- Snaps two contact bridges across in a switch. Datum: case floor z 0, block's middle x 0, y 0; mm.
- Moves 0.6 toward +x by snap springs, then to 1.4 when forced.
- Case: 22.6 wide inside at the floor; rail tops z 4.3 at y ±4.4. Lid: channel 7.1 wide, ceiling z 10.9.
- Push rod beneath: 4 high; its heel, 3.2 wide and 10.7 high, comes from x 10.2 back to 6.2.
- Bridges: strips 19.4 x 4.4 x 1 across y, centres z 7.5, each with a notch 3.4 wide and 0.7 deep in the middle of its lower edge. The first, x -4.2 to -3.2, is held fast; a rocker pushes it. The second, x 2.6 to 3.6, must yield 0.8 toward -x against a spring 3 outside, 4.8 long, 3.2 to 4.6 N.
- Snap springs: 4 outside, 5 N each, pushing outward and rocking at (6.3, ±8.8, 2).
- 240 V between the bridges; up to +70 °C.

The carrier insulates two circuits and holds 5 N of spring at each side for years, warm. I mould it in PBT-GF30 V0, which creeps little.

A spine 7 mm wide and nearly 14 mm long runs in the lid's channel and keeps the carrier straight. It forks from x 4.6 on, so the rod's heel can pass into it.

The first bridge is pressed into a 0.96 mm slot, so it moves only with the carrier. The second has a slot about 2 mm long and is held against its end by the contact spring, so it can give way. A bed 3.2 mm wide centres both bridges and the spring.

A yoke, 21.8 mm wide, carries a foot at each end down to the floor, with the ridge and ball on which the snap spring rocks. The springs push the feet outward, so cheeks and 3 mm braces stiffen them. They stand 0.4 mm clear of the case, so a little spread does not make them rub.

The model, in CadQuery:

```python
"""Carrier. Rides over the push rod. The NC bridge is pressed into it; the NO bridge is sprung, and gives way to forced opening."""

from math import radians, sin
import cadquery as cq

DRAFT = 0.5
PLAY = 0.2
GRIP = 0.08
WALL = 1.2
RIB = 1
LID_T = 2
ROD_W = 3.2
ROD_H = 4
STROKE = 0.6
TOGGLE_X, RIDGE_W, RIDGE_H, PIP_D = 6.3, 3.2, 1.3, 3
CARRIER_W, SPINE_W, DECK_W, DECK_Z, BED_W, YOKE_X, YOKE_H = 21.8, 7, 9.4, 4.3, 3.2, (8, 10.1), 3.2
CARRIER_FOOT, CHEEK_X, BRACE_W, BRACE_Z = 0.8, 6.8, 3, 0.3
TOE_L = 3.8
TILT = 20
ROCK = 25
STRIP_T = 1
BRIDGE_H = 4.4
CONTACT_H = 0.5
LEG_X = 5.2
CONTACT_Z = DECK_Z + RIB + BRIDGE_H / 2
CASE_TOP = CONTACT_Z + BRIDGE_H / 2 + PLAY
SPINE_TOP = CASE_TOP + LID_T - RIB - PLAY
NC_X, NO_X = 2 * CONTACT_H - LEG_X, LEG_X - 2 * CONTACT_H - STROKE
FORCED = TOE_L * (sin(radians(TILT + ROCK)) - sin(radians(TILT)))
CARRIER_SEAT = (TOGGLE_X, CARRIER_W / 2 - CARRIER_FOOT - RIDGE_H, ROD_H / 2)
POCKET_X, STRIP_SLOT = (NC_X + STRIP_T + RIB, NO_X - STRIP_T), STRIP_T - GRIP / 2
CONTACT_SPRING = dict(wire=0.35, outer=3, active_coils=4, free_length=6.6, fitted_length=POCKET_X[1] - POCKET_X[0])
BED_Z = CONTACT_Z - CONTACT_SPRING["outer"] / 2


def band(x0, x1, width, z0, z1, pitch=0):
    """A block from x0 to x1 and z0 to z1 on the centre line, or a pair of them a pitch apart."""
    return (
        cq.Workplane("XY", origin=((x0 + x1) / 2, 0, z0))
        .pushPoints([(0, y) for y in {-pitch / 2, pitch / 2}])
        .rect(x1 - x0, width)
        .extrude(z1 - z0)
    )


def spring_seat():
    """A ridge on which a snap spring rocks, with a ball that fills its end coil at any lean; it faces -y."""
    ridge = (
        cq.Workplane("XY", origin=CARRIER_SEAT)
        .polyline([(0, 0), (RIDGE_W / 2, RIDGE_H), (-RIDGE_W / 2, RIDGE_H)])
        .close()
        .extrude(ROD_H / 2, both=True)
    )
    ball = cq.Workplane("XZ", origin=CARRIER_SEAT).sphere(PIP_D / 2, angle1=-70, angle2=40)
    return ridge.union(ball)


# spine, forked round the rod's heel
fork_w = ROD_W + 3 * PLAY
carrier = (
    cq.Workplane("XY", origin=(0, 0, DECK_Z))
    .polyline([
        (NC_X - RIB, -BED_W / 2),
        (NC_X + STRIP_T / 2, -BED_W / 2),
        (NC_X + STRIP_T / 2, -SPINE_W / 2),
        (YOKE_X[1], -SPINE_W / 2),
        (YOKE_X[1], -fork_w / 2),
        (NO_X + RIB, -fork_w / 2),
        (NO_X + RIB, fork_w / 2),
        (YOKE_X[1], fork_w / 2),
        (YOKE_X[1], SPINE_W / 2),
        (NC_X + STRIP_T / 2, SPINE_W / 2),
        (NC_X + STRIP_T / 2, BED_W / 2),
        (NC_X - RIB, BED_W / 2),
    ])
    .close()
    .extrude(SPINE_TOP - DECK_Z, taper=DRAFT)
)

# slots for the bridges, pocket for the contact spring
for x0, x1, width in (
    (NC_X, NC_X + STRIP_SLOT, DECK_W),
    (POCKET_X[1] + STROKE - FORCED - PLAY, NO_X, DECK_W),
    (*POCKET_X, BED_W),
):
    carrier = carrier.cut(band(x0, x1, width, DECK_Z + RIB, SPINE_TOP + RIB))

# deck, and a bed that centres bridges and spring
for width, top in ((DECK_W, DECK_Z + RIB), (BED_W, BED_Z)):
    carrier = carrier.union(band(NC_X, NO_X + RIB, width, DECK_Z, top))

# A yoke with a foot at each end, which slides on the case's floor and seats a snap spring; cheeks and braces keep the feet from spreading
yoke_top = DECK_Z + YOKE_H
yoke = (
    band(*YOKE_X, CARRIER_W, DECK_Z, yoke_top)
    .union(band(CHEEK_X, YOKE_X[1], CARRIER_FOOT, DECK_Z, yoke_top, pitch=CARRIER_W - CARRIER_FOOT))
    .union(band(NO_X + RIB, YOKE_X[1], DECK_W, DECK_Z, yoke_top))
    .cut(band(NO_X + RIB, YOKE_X[1], SPINE_W - RIB, DECK_Z, yoke_top))
)
carrier = carrier.union(yoke)
for x, width, z in ((TOGGLE_X - RIDGE_W / 2, CARRIER_FOOT, 0), (YOKE_X[1] - WALL, BRACE_W, BRACE_Z)):
    carrier = carrier.union(band(x, YOKE_X[1], width, z, DECK_Z, pitch=CARRIER_W - width))
seat = spring_seat()
carrier = carrier.union(seat).union(seat.mirror("XZ"))

result = carrier
```
